This contact joins the earth core of a cord to a C19 socket, in a plug rated 16 A with blades at up to 70 °C. Measured from the front face of the plastic wall that holds it, it reaches 20 mm forward as a 6 x 2 mm blade. It is pressed in from the front through a slot 1.92 mm high, 11.96 mm wide for the first 4 mm and 7.96 mm wide to the wall's back at 6 mm; the wall's glass-filled plastic breaks at about 3% strain. Behind the wall it lies in a pocket 8.2 mm wide, on a rib 12.5 to 14 mm back, and takes an M3.5 screw with a 7.8 mm square washer, centred 10 mm back and tightened to 0.8 N·m. It must bear 60 N along its length both ways, and 200,000 are made each year.

Blade and terminal are one piece of 2 mm C260 brass strip, so no joint between them carries the current. At this volume it is blanked in a progressive die, tapped and nickel plated. The tail stays flat because it has to pass through the slot.

The tail is 8 mm wide and ends 14 mm back, on the rib. Beside the M3.5 hole (8 - 3.5) x 2 = 9 mm² remains, or 1.8 A/mm² at 16 A. The strip's thickness gives 3.3 threads.

The 12 mm root ends in two shoulders at 4 mm. Less their 0.5 mm corner radii, they bear on about 6 mm², so a 60 N push makes 10 MPa. Against pulling out, each edge has a barb. It is only 0.15 mm high, because the plastic stretches little, and it ramps towards the tail so that it slides in and bites on the way out. The barbs keep the blade in place until it is wired, but can't be trusted with the 60 N pull: on 2 x 0.15 x 2 = 0.6 mm² it would make 100 MPa, too much for the warm plastic. The washer under the tightened screw takes that pull. Its front edge lies 10 - 7.8 / 2 = 6.1 mm back, so it meets the back of the wall within 0.2 mm, and with 6.8 x 0.8 mm of edge it bears at 11 MPa.

The tip is bevelled at 20° over 1.5 mm on all four sides to spread the socket's springs.

The model, in OpenSCAD:

```openscad
// Earth blade.

$fn = 96;

RECESS_DEPTH = 22;
BLADE_W = 6;
BLADE_T = 2;
EARTH_REACH = 20;
TIP_LENGTH = 1.5;
TIP_ANGLE = 20;
TAIL_W = 8;
SHOULDER_Y = 4;
EARTH_SHOULDER_W = 12;
TAIL_R = 1;
STEP_R = 0.5;
// a barb on each edge bites into the slot
BARB_H = 0.15;
BARB_L = 1.2;
BARB_Y = 2;
EARTH_Y = 32;
TERMINAL_D = 3.5;
TIP_DROP = TIP_LENGTH * tan(TIP_ANGLE);
EARTH_HOLE = [0, EARTH_Y - RECESS_DEPTH];
EDGE = BLADE_W / 2;
eps = 0.01;

// Corners [x, y, radius] of a blade's right edge: tip, barbed root, shoulder and tail.
// The front face of the wall is at y = 0, and the tail points to +y.
function blade_side(reach, root, tail, hole) =
    let (
        prong = [[EDGE - TIP_DROP, -reach, 0], [EDGE, TIP_LENGTH - reach, 0]],
        step = root > EDGE ? [[EDGE, STEP_R, STEP_R], [root, STEP_R, STEP_R]] : [],
        barb = [[root, BARB_Y, 0], [root + BARB_H, BARB_Y, 0], [root, BARB_Y + BARB_L, 0]],
        shoulder = root > tail ? [[root, SHOULDER_Y, STEP_R], [tail, SHOULDER_Y, 0]] : []
    )
    concat(prong, step, barb, shoulder, [[tail, hole[1] + TAIL_W / 2, TAIL_R]]);

function mirrored(corners) =
    [for (i = [len(corners) - 1 : -1 : 0]) [-corners[i][0], corners[i][1], corners[i][2]]];

function xy(corner) = [corner[0], corner[1]];
function unit(v) = v / norm(v);

// Arc that rounds the right-angled corner p between its neighbours a and b
function arc(a, p, b, radius) =
    let (
        u = unit(a - p),
        v = unit(b - p),
        centre = p + radius * (u + v),
        steps = $fn / 4
    )
    [for (i = [0 : steps])
        let (t = 90 * i / steps)
        centre - radius * (v * cos(t) + u * sin(t))];

function rounded(corners) =
    let (n = len(corners))
    [for (i = [0 : n - 1])
        let (p = xy(corners[i]), radius = corners[i][2])
        each radius > 0
            ? arc(xy(corners[(i + n - 1) % n]), p, xy(corners[(i + 1) % n]), radius)
            : [p]];

EARTH_SIDE = blade_side(EARTH_REACH, EARTH_SHOULDER_W / 2, TAIL_W / 2, EARTH_HOLE);
EARTH_OUTLINE = concat(EARTH_SIDE, mirrored(EARTH_SIDE));

module strip() {
    linear_extrude(BLADE_T, center = true)
        polygon(rounded(EARTH_OUTLINE));
}

module bevel() {
    rise = eps * tan(TIP_ANGLE);
    rotate([90, 0, 90])
        linear_extrude(2 * BLADE_W, center = true)
            polygon([
                [-EARTH_REACH - eps, BLADE_T / 2 - TIP_DROP - rise],
                [TIP_LENGTH - EARTH_REACH + eps, BLADE_T / 2 + rise],
                [-EARTH_REACH - eps, BLADE_T / 2 + rise],
            ]);
}

difference() {
    strip();

    // Bevels on both faces of the tip
    bevel();
    mirror([0, 0, 1]) bevel();

    // Tapped M3.5 through the strip
    translate(EARTH_HOLE)
        cylinder(d = TERMINAL_D, h = BLADE_T + 2 * eps, center = true);
}
```
